Two of these turn the crankshafts of a walking toy at 62 rpm, so 400,000 are needed a year. The datum is the inner face of a greased bearing wall, 3.85 mm thick with a 5.8 mm hole. The shaft is steel hexagon, 3 mm across flats. A nylon pinion with 10 teeth, module 0.5 and shift +0.35 drives the wheel at 11.5 mm centres and a ratio of 3.6; its teeth start 3.55 mm inside the wall's face and run past it. Also on the shaft, an eccentric's sleeve ends 12.55 mm inside the wall and must set the end float. Outside the wall, a crank with a 5.7 mm socket bottoms 5.25 mm from the datum, and must fit one way only. An assembly pin that slides in 1.6 mm holes, parallel to the shaft and 4.5 mm from its axis, sets the wheel's angle to the tooth. When the drive is blocked, one wheel may carry 110 N mm.

One acetal moulding does four jobs here: gear, journal, spacer and key. The ratio sets 36 teeth, shifted −0.35 to suit the pinion. They are 3 mm wide and lie within the pinion's length. At 110 N mm the tooth force is 110/9 = 12 N. Shift and backlash leave the tooth 0.79 mm thick at the root, 1.02 mm below the line of a load on its tip, so the root sees about 6 × 12 × 1.02/(3 × 0.79²) = 39 MPa. Acetal yields at about 65 MPa, so the tooth holds.

On one side a 5.58 mm hub runs in the wall and reaches into the crank. A flat on its last 1.2 mm, 2.3 mm from the axis, lets the crank go on one way only. On the other side a sleeve 5.7 mm across meets the eccentric's sleeve. Pressing the wheel on until they touch fixes the end float without a gauge.

The hexagon bore is 0.09 mm tight. It grips under teeth and hub only; the sleeve is relieved to 3.6 mm, so the press stroke stays short. A 1.6 mm hole takes the assembly pin, on the same radial line as the flat and a tooth's centre.

The model, in build123d:

```python
"""Crank wheel. z runs along the shaft, outward through the bearing wall, whose inner face (the datum) lies at z = 12.05."""

import math
from build123d import *

def tan(degrees):
    return math.tan(math.radians(degrees))


def sin(degrees):
    return math.sin(math.radians(degrees))


def cos(degrees):
    return math.cos(math.radians(degrees))


MODULE, SHIFT, BACKLASH = 0.5, 0.35, 0.12
CRANK_TEETH = 36
WHEEL_Y = (8.9, 11.9)
SHAFT_AF = 3
SHAFT_GRIP = 0.09
HUB_D = 5.6
HUB_END = 17.3
KEY_FLAT, KEY_L = 2.3, 1.2  # a flat on each hub's end lets its crank go home one way only
SLEEVE_D, SLEEVE_BORE, SLEEVE_END = 5.7, 3.6, -0.5  # wheel and eccentric are pressed on until their sleeves meet
TIMING_R, TIMING_D = 4.5, 1.6  # on the -y side of the shaft the assembly pin passes through eccentric and wheel


def rod(a, b, d, draft=0):
    """A round post from a to b, d across at a, that widens toward b by its draft."""
    way = Vector(b) - Vector(a)
    plane = Plane(a, z_dir=way, x_dir=Vector(1, 0, 0.4).cross(way))
    return Solid.make_cone(d / 2, d / 2 + way.length * tan(draft), way.length, plane) if draft else Solid.make_cylinder(d / 2, way.length, plane)


def grown(points, by):
    """A polygon with every side moved outward."""
    sides = list(zip(points, [*points[1:], points[0]]))
    turn = math.copysign(1, sum(a[0] * b[1] - a[1] * b[0] for a, b in sides))
    normals = [(turn * (b[1] - a[1]) / math.dist(a, b), turn * (a[0] - b[0]) / math.dist(a, b)) for a, b in sides]
    return [tuple(p[i] + by * (m[i] + n[i]) / (1 + m[0] * n[0] + m[1] * n[1]) for i in (0, 1))
        for p, m, n in zip(points, [normals[-1], *normals], normals)]


def upright(points, z0, z1, draft=0.6):
    """A polygon of the plan, drawn from z0 to z1, that widens toward z1 by its draft."""
    return Solid.make_loft([Wire.make_polygon([(*p, z) for p in grown(points, abs(z - z0) * tan(draft))]) for z in (z0, z1)], ruled=True)


def oblong(a0, a1, b0, b1, frame=lambda a, b: (a, b)):
    return [frame(a0, b0), frame(a1, b0), frame(a1, b1), frame(a0, b1)]


def tipped(a, b, d, size=0.3, draft=0):
    """A pin from a to its chamfered tip b."""
    way = (Vector(b) - Vector(a)).normalized()
    edge = Vector(b) - way * size
    return rod(a, edge, d, -draft).fuse(rod(edge, b, d - 2 * tan(draft) * (edge - Vector(a)).length, -45))


def gear_face(teeth, shift):
    """Involute teeth of 20 degrees, the first of them on the x axis."""
    pitch = MODULE * teeth / 2
    base, root, tip = pitch * cos(20), pitch + MODULE * (shift - 1.25), pitch + MODULE * (shift + (0.8 if shift > 0 else 0.95))
    involute = lambda r: math.degrees(math.tan(t := math.acos(min(base / r, 1))) - t)
    half = lambda r: math.degrees((MODULE * (math.pi / 2 + 2 * shift * tan(20)) - BACKLASH / 2) / (2 * pitch)) + involute(pitch) - involute(r)
    start = max(base, root + 0.1)
    spot = lambda r, k, way: Vector(r * cos(a := 360 * k / teeth + way * half(max(r, start))), r * sin(a))
    edges = []
    for k in range(teeth):
        for way in (-1, 1):
            edges += [Edge.make_line(spot(root, k, way), spot(start, k, way)),
                Edge.make_three_point_arc(*(spot(r, k, way) for r in (start, (start + tip) / 2, tip)))]
        edges += [Edge.make_line(spot(tip, k, -1), spot(tip, k, 1)), Edge.make_line(spot(root, k, 1), spot(root, k + 1, -1))]
    return Face(Wire(edges))


def teeth_between(teeth, shift, z0, z1):
    return Solid.extrude(gear_face(teeth, shift).moved(Pos(0, 0, z0)), (0, 0, z1 - z0))


def turned(z0, z1, d, x=0, y=0):
    return Solid.make_cylinder(d / 2, z1 - z0, Plane((x, y, z0)))


def hexagon(z0, z1, across_flats):
    return upright([(across_flats / 2 / cos(30) * cos(t), across_flats / 2 / cos(30) * sin(t)) for t in range(0, 360, 60)], z0, z1, 0)


def hub(start, way):
    """The journal of a wheel (way 1) or an eccentric, with the flat on its end that keys the crank."""
    return tipped((0, 0, start), (0, 0, way * HUB_END), HUB_D - 0.02, 0.2) - upright(oblong(-4, 4, -4, -KEY_FLAT), way * (HUB_END - KEY_L), way * (HUB_END + 1), 0)


def sleeve(start):
    return rod((0, 0, start), (0, 0, SLEEVE_END), SLEEVE_D, -0.55)


def shaft_bore(start, way):
    """The hexagon through a wheel or an eccentric, the round relief in its sleeve, and the hole for the timing pin."""
    return [hexagon(start - way, way * (HUB_END + 1), SHAFT_AF - SHAFT_GRIP), rod((0, 0, start), (0, 0, start + way * 0.5), SLEEVE_BORE, -45),
        rod((0, 0, start), (0, 0, SLEEVE_END - way), SLEEVE_BORE, 0.55), turned(-HUB_END, HUB_END, TIMING_D, 0, -TIMING_R)]


start, end = WHEEL_Y
with BuildPart() as wheel:
    add([teeth_between(CRANK_TEETH, -SHIFT, start, end), hub(end, 1), sleeve(start)])
    add([*shaft_bore(start, 1), turned(start - 1, start + 1.4, 13.4) - turned(start - 1, start + 1.4, 6.2)], mode=Mode.SUBTRACT)

result = wheel.part
```
